- One of two runners on which a 4.1 kg drone lands and slides.
- Datum: the front leg's foot. The rear foot stands 208 mm behind it.
- Both legs are 12 mm tubes, coped for a 14 mm round and welded on from above, leaning 21° inward. They have no vent of their own, so air heated in welding must get out through this part.
- The centre of gravity lies 39 mm behind the datum.
- A hard landing puts 300 N on the front foot. The ground may be uneven.
- Both ends must ride over grass and small stones. They are closed by glued plugs with 12.2 mm spigots, 12 mm long.
- Outdoors, painted after welding; 50 a year.

A stone midway between the feet is one hard case: 300 N over a 208 mm span gives 300 x 208 / 4 = 15.6 N m. A 14 x 0.8 mm tube has a section modulus of 104 mm³, so it sees 151 MPa, against 275 for 6061-T6.

The runner is one tube with both ends bent up at a 56 mm radius, the front by 28° and the rear by 12°, since it mostly slides forward. At least 21 mm stays straight beyond each bend, so that the plugs' spigots go in.

A 3 mm hole under each foot lets the leg breathe into the skid during welding. Those welds are the weak spot: left as welded, 6061 keeps only about 110 MPa beside them, which a hard landing with drift is estimated to exceed. If the ground drags with half the load on both feet, (300 + 69) / 2 = 185 N, the two legs, 190 mm high, bend the runner beside each foot with 185 / 2 x 190 = 17.6 N m, or 169 MPa. A stone where the front bend begins, 82 mm ahead of the foot, exceeds it too: 300 x 82 = 24.6 N m, or 237 MPa, over twice what the metal there would bear. So the runners and legs are welded with 4643 filler, then solution-treated, quenched, trued and aged back to T6 before they are painted and plugged. That restores about 275 MPa, 16% more than the stone at the bend asks for. The quench water drains from the legs through the 3 mm holes, and out of the runner's open ends.

The model, in build123d:

```python
"""Skid. The origin lies on the tube's axis, 44 mm behind the front foot; the front points to -x, and z is up."""

import math
from build123d import *

UP = (Align.CENTER, Align.CENTER, Align.MIN)
SKID_D = 14
SKID_WALL = 0.8
SKID_BEND_R = 56
SKID_FRONT, SKID_REAR = (-140, 28, 21), (188, 12, 22)  # each bend's x, its angle, and the straight beyond it
LEGS_X = (-44, 164)
WELD_VENT_D = 3  # under each foot: the leg breathes through the skid while it is welded


def skid_end(bend, way):
    """The tube's end beyond a bend, on the skid's axis; z points out of the tube."""
    x, angle, straight = bend
    return Pos(x, 0, 0) * Rot(0, way * (90 - angle), 0) * Pos(0, 0, SKID_BEND_R * math.tan(math.radians(angle / 2)) + straight)


SKID_ENDS = skid_end(SKID_FRONT, -1), skid_end(SKID_REAR, 1)

with BuildPart() as skid:
    with BuildLine():
        FilletPolyline(SKID_ENDS[0].position, (SKID_FRONT[0], 0, 0), (SKID_REAR[0], 0, 0), SKID_ENDS[1].position, radius=SKID_BEND_R)
    with BuildSketch(Plane(SKID_ENDS[0])):
        Circle(SKID_D / 2)
        Circle(SKID_D / 2 - SKID_WALL, mode=Mode.SUBTRACT)
    sweep()
    with Locations(*[(x, 0, 0) for x in LEGS_X]):
        Cylinder(WELD_VENT_D / 2, SKID_D, align=UP, mode=Mode.SUBTRACT)

# Welded to the legs with 4643 filler; the whole gear is then solution-treated, quenched, trued and aged to T6, before paint and plugs
result = skid.part
```
